This is the outer body of a robot arm's base and shoulder joints, one for each. It holds the output bearing and shows as a band between two links. Axial distances run backwards from the output face.

- Bearing: crossed roller, 80 mm outside, from 6 to 19 mm. Its outer ring must be clamped without play.
- Output flange: 71 mm diameter, turning inside the front. It carries a ring seal that is 72 mm outside when free.
- Behind: a gear ring with a 79.99 mm rim that reaches forward to the bearing, and a flange whose front face lies at 40.1 mm. The flange has twelve 3.4 mm holes on an 87 mm circle, every 30°.
- The holes at 0°, 120° and 240° serve to close the joint as a unit. The other nine line up with M3 threads in the link behind.
- An M4x4 set screw sits in the side, at 17 mm and 195°.
- Load: 107 N m about the axis and as much tilting.
- Outside no larger than 100 mm. Indoor use, greased inside.
- Ten a year.

The body is a short tube with a lip, so I turn it from 6061 bar. The 80 mm bore takes the bearing and, behind it, the gear ring's rim. The 4 mm lip in front is the bearing's stop. Its 71.5 mm bore clears the flange by 0.25 mm a side and squeezes the seal.

The tube ends at 40 mm, 0.1 mm short of the gear ring's flange. The screws therefore clamp the bearing, not the tube.

An outside of 97 mm gives an 8.5 mm wall, enough for the holes on the 87 mm circle. Three blind M3 threads at the back close the joint for bench tests. Nine through holes take long screws from the front into the link, with heads sunk 3.2 mm. They are class 12.9. The tube is gripped only through the bearing's end faces, at a mean radius of about 37.5 mm. At about 3.8 kN each and a friction of 0.15, the nine hold about 190 N m there against 107. A blind M4 thread enters the band from the side.

CAD program (build123d, mm):

```python
"""Large housing. z = 0 is the output face, 2 mm in front of this part; distances backwards are negative z."""

from types import SimpleNamespace
from build123d import *

LEAD = 0.4  # lead-in chamfer
PITCH = {2.5: 0.45, 3: 0.5, 4: 0.7, 5: 0.8, 6: 1, 8: 1.25, 12: 1.5}
CLEAR = {2.5: 2.9, 3: 3.4, 4: 4.5, 5: 5.5, 6: 6.6}
SINK = {2.5: 5, 3: 6, 4: 7.5, 5: 9, 6: 11}
CASE_L = 40
CAM_BORE = 20
PROUD, LIP, WEB = 2, 4, 6.5
RING_FLANGE = 5
CASE_FLANGE = 6
HEAD_SUNK = 3.2
SHAFT_D = 14
WAVE_H = 1
CAP_SPIGOT = 2
CAP_FLANGE = 3
CAP_BOSS = 1.5
BRAKE_L = 10
PILLAR_L = 5
BOARD_T = 1.6
MAGNET_T = 4
END_TURNS = 4.5
JOINT_SCREWS = 6


def joint_sizes(**given):
    """A joint's catalogue sizes, and the levels of its stack that follow from them."""
    j = SimpleNamespace(**given)
    j.race = (j.bore + j.outer) / 2 - 1
    j.hub = j.race + 7
    j.bearing_z = -PROUD - LIP - j.wide
    j.cup_z = j.bearing_z - 2
    j.spline_z = j.cup_z - j.cup - j.spline_w
    j.web_z = j.spline_z - WEB
    j.band_z = -PROUD - j.length
    j.ring_z = j.band_z - RING_FLANGE
    j.seat_z = j.ring_z - CASE_FLANGE
    j.flange = j.case_pcd + 6
    j.stack_z = j.web_z - 0.7 - END_TURNS - j.stack
    j.end_z = j.stack_z - END_TURNS - 0.7 - CAP_SPIGOT
    j.mount_z = j.end_z - CAP_FLANGE
    j.brake_z = j.mount_z - CAP_BOSS - BRAKE_L
    j.board_z = j.brake_z - PILLAR_L
    j.front_z = j.web_z - WAVE_H
    j.rear_z = j.mount_z - CAP_BOSS
    j.magnet_z = j.board_z - BOARD_T - MAGNET_T / 2 - 0.5
    return j


LARGE = joint_sizes(name="Large", band=97, length=38, bore=50, outer=80, wide=13, spline=70, spline_w=7.5, spline_pcd=62, cup=21.3, teeth=50.8, boss=32, boss_t=4.3, boss_bore=16, boss_pcd=24,
                    cam_bore=SHAFT_D, stator=60, stack=18, air=43, rotor=33, barrel=77, mount_pcd=68.5, case_pcd=87, long_screw=55, out_pcd=56, out_screws=8, out_turn=180, screw=4,
                    cup_screw=(5, 18), cup_screws=8, spline_screws=12, gear=20, torque=(52, 107), motor=0.9, brake=0.75, grams=(130, 56, 84, 222, 83, 170, 120))
WHEEL = joint_sizes(**{**vars(LARGE), "name": "Wheel", "length": CASE_L, "cup": 11, "spline_w": 5, "boss_t": 3, "cam_bore": CAM_BORE, "torque": (18, 36),  # short cup, size 20
                       "case_pcd": 86, "out_turn": 67.5})  # sizes of the wheel drives, not of this part
BAND_SCREW = {"Large": (195, -17), "Small": (105, -28)}  # turn and level of the black screw that closes a blind thread in the band
DOWN = (Align.CENTER, Align.CENTER, Align.MAX)
FLIP = Rot(180, 0, 0)
TO_X = Rot(0, 90, 0)


def half_section(*corners):
    """A turned piece's half section through (diameter, z); a third number chamfers that corner."""
    spots, points = [Vector(c[0] / 2, c[1]) for c in corners], []
    for k, (corner, spot) in enumerate(zip(corners, spots)):
        sides = (spots[k - 1], spots[(k + 1) % len(spots)])
        points += [spot + (side - spot).normalized() * corner[2] for side in sides] if len(corner) > 2 else [spot]
    return Plane.XZ * Face(Wire.make_polygon(points))


def circle_of(pcd, count, z=0, start=0):
    return [Rot(0, 0, start + 360 * k / count) * Pos(pcd / 2, 0, z) for k in range(count)]


def flipped(places):
    return [place * FLIP for place in places]


def drill(places, d, depth):
    with Locations(*places):
        Cylinder(d / 2, depth, align=DOWN, mode=Mode.SUBTRACT)


def tap(places, d, depth):
    """Blind threads, with the core hole two pitches deeper."""
    drill(places, d, depth)
    drill(places, d - PITCH[d], depth + 2 * PITCH[d])


def counterbore(places, d, depth, sunk):
    drill(places, CLEAR[d], depth)
    drill(places, SINK[d], sunk)


def case_holes(j, z=0):
    """The screws that close a module, from behind."""
    return circle_of(j.case_pcd, JOINT_SCREWS if j is WHEEL else 3, z)


def link_holes(j, z=0):
    """The long screws that pass through a module from the front, into its link."""
    return [at for k, at in enumerate(circle_of(j.case_pcd, 12, z)) if k % 4]


def band_screw(j):
    return [Rot(0, 0, turn) * Pos(j.band / 2, 0, z) * TO_X for name, (turn, z) in BAND_SCREW.items() if name == j.name]


j = LARGE

with BuildPart() as housing:
    revolve(half_section((j.hub + 0.5, -PROUD, 0.8), (j.band, -PROUD, LEAD), (j.band, j.band_z, LEAD), (j.outer, j.band_z, LEAD), (j.outer, -PROUD - LIP), (j.hub + 0.5, -PROUD - LIP)), Axis.Z)
    tap(flipped(case_holes(j, j.band_z)), 3, 9)
    counterbore(link_holes(j, -PROUD), 3, j.length, HEAD_SUNK)
    if band_screw(j):
        tap(band_screw(j), 4, 5.4)

result = housing.part
```
